Operators of a switchgear panel read three lamps to see whether a cable is live, and push probes into three test points beside them. The case holds the small circuit board for this in a steel door. Datum: centre of the door's cut-out, front face of the door; x right, y up, z toward the operator, mm.

- Door 2 thick, cut-out 68 × 32, its edges chamfered 0.3 on both faces. The case goes in from the front without tools and hides the edge of the cut-out.
- Board 61 × 26 × 1.6, front face at z−5.5, Ø3.2 holes at x±26, y0. It is fitted from behind, where its plug and wires leave.
- LEDs, Ø5, at x−20/0/20, y8.
- Test points at x−20/0/20, y−7, for 2 mm probes pushed in by hand.
- Indoors; the material must put itself out (V0).
- 1200 a year.

Snap catches, screw bosses and bezel all come out of one mould, so the case is injection moulded in PC-ABS V0, which meets the fire demand.

The 72 × 36 mm bezel overlaps the cut-out by 2 mm all round. Behind it a body of 67.7 × 31.7 mm, drafted 1°, goes through the door and stays open at the rear for board and wires.

Each short side has a tongue 10 mm wide, cut free by a 1.2 mm slit and rooted 17 mm behind the bezel. Its barb stands 0.75 mm proud and reaches about 0.6 mm behind the sheet, with 0.15 mm of play. The chamfer of the cut-out takes 0.3 mm of that, so 0.3 mm bears on flat steel, and only 0.15 mm on one side when the case lies against the other end of the cut-out. The tolerances of moulding and cut-out can use that up, so the barb must grow from 0.75 to 1.05 mm: 0.6 mm then bears on flat steel, and 0.45 mm on the looser side. Snapping in strains the tongue by about 1.5 × 2 × 0.6/14.9² = 0.8 %, and with the higher barb by 1.5 × 2 × 0.9/14.9² = 1.2 %; PC-ABS stands both.

Two hollow bosses seat the board at z −5.5 and take 2.9 mm tapping screws. The front wall is 2 mm thick, with Ø5.4 holes for the LEDs and Ø4 holes that let the probes in.

The part in CadQuery (millimetres):

```python
"""Indicator case. It snaps into the door with a catch at each side, and is open at the rear."""

import cadquery as cq

T = 2  # thickness of the door
INDICATOR_FACE = (72, 36)
INDICATOR_CUT = (68, 32)
PHASE_X, LED_Y, LED_HOLE, TEST_Y, TEST_HOLE, INDICATOR_FRONT = (-20, 0, 20), 8, 5.4, -7, 4, 3
INDICATOR_DEEP, INDICATOR_WALL, INDICATOR_DRAFT = 22, 2, 1
CATCH_W, CATCH_L, CATCH_SLIT, CATCH_BARB = 10, 17, 1.2, 0.75
BOARD_T = 1.6
BOARD_Z = -7.1
BOARD_SCREWS = [(-26, 0), (26, 0)]


def drafted_block(size, radius, start, end):
    """It narrows from the level at which it starts."""
    section = cq.Sketch().rect(*size).vertices().fillet(radius)
    plane = cq.Plane((0, 0, start), (1, 0, 0), (0, 0, 1 if end > start else -1))
    return cq.Workplane(plane).placeSketch(section).extrude(abs(end - start), taper=INDICATOR_DRAFT)


def indicator_room():
    """The inside of the case, round the two bosses of the board"""
    top, wall = INDICATOR_FRONT - INDICATOR_WALL, INDICATOR_CUT[0] / 2 - INDICATOR_WALL + 0.1
    room = (
        drafted_block((2 * wall, 2 * wall + INDICATOR_CUT[1] - INDICATOR_CUT[0]), 1.5, -INDICATOR_DEEP, top)
        .faces(">Z")
        .edges()
        .fillet(INDICATOR_WALL / 2)
    )
    corners = [(1.25, BOARD_Z + BOARD_T), (2.9, BOARD_Z + BOARD_T), (3, top), (4, top), (4, top + 1), (1.15, top + 1), (1.15, top)]
    profile = (
        cq.Sketch()
        .polygon(corners + corners[:1])
        .vertices(cq.selectors.NearestToPointSelector((3, top, 0)))
        .fillet(INDICATOR_WALL / 4)
    )
    for u, v in BOARD_SCREWS:
        boss = cq.Workplane("XZ", origin=(u, v, 0)).placeSketch(profile).revolve(360, (0, 0, 0), (0, 1, 0))
        room = room.cut(boss)
    return room


body = [size - 0.3 for size in INDICATOR_CUT]
x, tip, seat = body[0] / 2, -CATCH_SLIT, -T - 0.15

case = drafted_block(INDICATOR_FACE, 2.5, 0, INDICATOR_FRONT).faces(">Z").edges().chamfer(0.6)
case = case.union(drafted_block(body, 2.5, 0, -INDICATOR_DEEP))

for side in (-1, 1):
    right = [(CATCH_W / 2 + CATCH_SLIT, 0), (CATCH_W / 2 + CATCH_SLIT, -CATCH_L), (CATCH_W / 2, -CATCH_L), (CATCH_W / 2, tip)]
    slit = (
        cq.Workplane("YZ", origin=(side * (x - 2.5), 0, 0))
        .polyline(right + [(-y, z) for y, z in right[::-1]])
        .close()
        .extrude(side * 3)
    )
    barb = (
        cq.Workplane("XZ")
        .polyline([(side * (x - 1), seat), (side * (x + CATCH_BARB), seat), (side * (x - 1), seat - 10)])
        .close()
        .extrude(CATCH_W / 2, both=True)
    )
    case = case.cut(slit).union(barb)

case = case.cut(indicator_room())

for y, d in ((LED_Y, LED_HOLE), (TEST_Y, TEST_HOLE)):
    drills = (
        cq.Workplane("XY", origin=(0, 0, INDICATOR_FRONT))
        .pushPoints([(u, y) for u in PHASE_X])
        .circle(d / 2)
        .extrude(-INDICATOR_WALL)
    )
    case = case.cut(drills)

result = case
```
